Each of the two nose lights of a small camera drone shows a round eye and, below it, a thin line of light. One piece should pass light to both. Datum: the eye's axis, z pointing out, y up; mm.
- Two shells close round the eye: a 9.1 bore from z = -2 out to their face at z = 0.1, and behind it a 10.7 pocket with a flat floor at y = -4.2.
- The line of light is a slot 6.3 wide, from z = -3.35 to -1.95, running down from the pocket through the nose's underside.
- A light board, 11.6 x 6.4 x 0.8, has two 1.35 holes at x = ±4.2. Its front face belongs at z = -4.4, behind the pocket's walls, where the nose is open and wider than the board.
- The eye may stand up to 1.5 proud.
- Sunlight, dust and light knocks; no other load.
- 100,000 a year.

Polycarbonate passes light and takes knocks, and moulding gives the dome, the tongue and the board's mounts in one shot. Plain polycarbonate yellows in sunlight, so the grade must be UV-stabilised.

The rim is 8.9 mm across, for 0.1 mm of play all round in the bore. Behind it a 10.3 mm flange, 1.2 mm thick, bears on the shoulder at z = -2, so the lens can't come out forwards. The dome is 1.1 mm thick in the middle.

A tongue 6.2 mm wide and 1.2 mm thick hangs from the flange into the slot. It carries light down to the line and keeps the lens from turning.

Two pegs step from 1.8 to 1.15 mm at z = -4.4. The board seats on the steps, and 0.4 mm of peg stands through it. The pegs have 0.2 mm of play in its holes, so the board is glued to them, with a glue that doesn't craze polycarbonate.

The flange has a flat 4.7 mm above the axis. The gate goes there, so its stub stays clear of the pocket's wall.

The model, in CadQuery:

```python
"""Light lens."""

from math import asin, cos, sin
import cadquery as cq

EYE_R = 4.45
SLIT_W, FLANGE_Z = 6.2, (-3.2, -2)
LIGHT_PEG, LIGHT_Z, GATE_FLAT = 4.2, -4.4, 4.7


def make_light_lens():
    """Dome in its rim, flange, the tongue that shows as the slit below it, and two pegs for the light board."""
    back, front = FLANGE_Z
    dome_edge, dome_top, dome_foot = EYE_R - 1.1, 1.1, 0.3
    rise = dome_top - dome_foot
    dome_r = (dome_edge**2 + rise**2) / (2 * rise)
    half = asin(dome_edge / dome_r) / 2

    lens = (
        cq.Workplane("XZ")
        .polyline([
            (0, 0), (EYE_R - 1.3, -0.6), (EYE_R - 1.2, back), (EYE_R + 0.7, back), (EYE_R + 0.7, front),
            (EYE_R, front), (EYE_R, 0.2), (EYE_R - 0.3, 0.45), (EYE_R - 0.9, 0.45), (dome_edge, dome_foot),
        ])
        .threePointArc((dome_r * sin(half), dome_top - dome_r * (1 - cos(half))), (0, dome_top))
        .close()
        .revolve(360, (0, 0), (0, 1))
    )

    for y0, y1 in (
        (-9, -4.1),
        (GATE_FLAT, 9),  # the gate's vestige stands clear of the seat on this flat
    ):
        lens = lens.cut(
            cq.Workplane("XY", origin=(0, y0, back - 1))
            .box(18, y1 - y0, front - back + 1, centered=(True, False, False))
        )

    tongue = (
        cq.Workplane("XY", origin=(0, -6, back))
        .box(SLIT_W, 6 - 3.6, front - back, centered=(True, False, False))
        .edges("|Z")
        .fillet(0.4)
    )
    pegs = [(LIGHT_PEG, 0), (-LIGHT_PEG, 0)]
    shoulders = cq.Workplane("XY", origin=(0, 0, back)).pushPoints(pegs).circle(1.8 / 2).extrude(LIGHT_Z - back)
    tips = cq.Workplane("XY", origin=(0, 0, LIGHT_Z)).pushPoints(pegs).circle(1.15 / 2).extrude(-1.2)
    return lens.union(tongue).union(shoulders).union(tips)


result = make_light_lens()
```
